A toothed belt wanders sideways on its pulley and needs a guide at each end of the teeth.

- Pulley: aluminium, 72.48 mm over the teeth. At each end is a round seat of 62.6 mm diameter and 2.6 mm length; its last 0.7 mm is rolled outward over the guide to hold it.
- Belt: its back runs at about 78 mm diameter. It must be led in without its edge being cut, and must not climb out.
- Speed up to 2500 rpm, reversing; oil mist.
- Two to a pulley, 6,000 a year.

The belt's edge rubs here, so I want steel on an aluminium pulley. A plain ring of DC01 sheet can be blanked and then flared in a press.

The seat is 2.6 mm long and 0.7 mm of it is rolled over, so the sheet is 1.9 mm. The 62.8 mm bore slips over the seat with 0.2 mm to spare.

At 83 mm the rim stands 2.5 mm above the belt's back, so the belt can't climb over it. The ring is flat up to the tooth tips, where it closes the ends of the grooves. From there it leans outward by 10 degrees through a rounded bend. At the rim that opens the way by 0.9 mm, and a belt that has wandered meets a slope, not an edge.

CAD program (build123d, mm):

```python
"""Pulley flange. The belt's side lies on z = 0, flared to lead the belt in."""

import math
from build123d import *

TEETH = 29
BELT_PITCH = 8
CORD_HEIGHT = 0.686
PULLEY_OD = round(TEETH * BELT_PITCH / math.pi - 2 * CORD_HEIGHT, 2)
RIM_D = 83
RIM_T = 1.9
RIM_SEAT = 62.6
RIM_FLARE = 10


def lean(depth, degrees=1.5):
    return abs(depth) * math.tan(math.radians(degrees))


def outline(points, plane=Plane.XY):
    """A face through the points; a third number rounds that corner."""
    with BuildSketch() as sketch:
        with BuildLine():
            Polyline(*[p[:2] for p in points], close=True)
        make_face()
        for x, y, r in [p for p in points if len(p) == 3]:
            fillet(sketch.vertices().sort_by_distance((x, y, 0))[0], r)
    face = sketch.face()
    return plane * (face if face.normal_at().Z > 0 else -face)


def section(points):
    """Half of a round piece, as (radius, z)."""
    return outline(points, Plane.XZ)


RIM_BORE = RIM_SEAT + 0.2


def rim_face(inside, outside, up=0):
    """(radius, z) along the flange: its belt side."""
    knee = PULLEY_OD / 2 - lean(up, RIM_FLARE / 2)
    return [(inside, up), (knee, up, 3 * RIM_T - up), (outside, up + lean(outside - knee, RIM_FLARE))]


with BuildPart() as flange:
    revolve(section(rim_face(RIM_BORE / 2, RIM_D / 2) + rim_face(RIM_BORE / 2, RIM_D / 2, RIM_T)[::-1]), Axis.Z)

result = flange.part
```
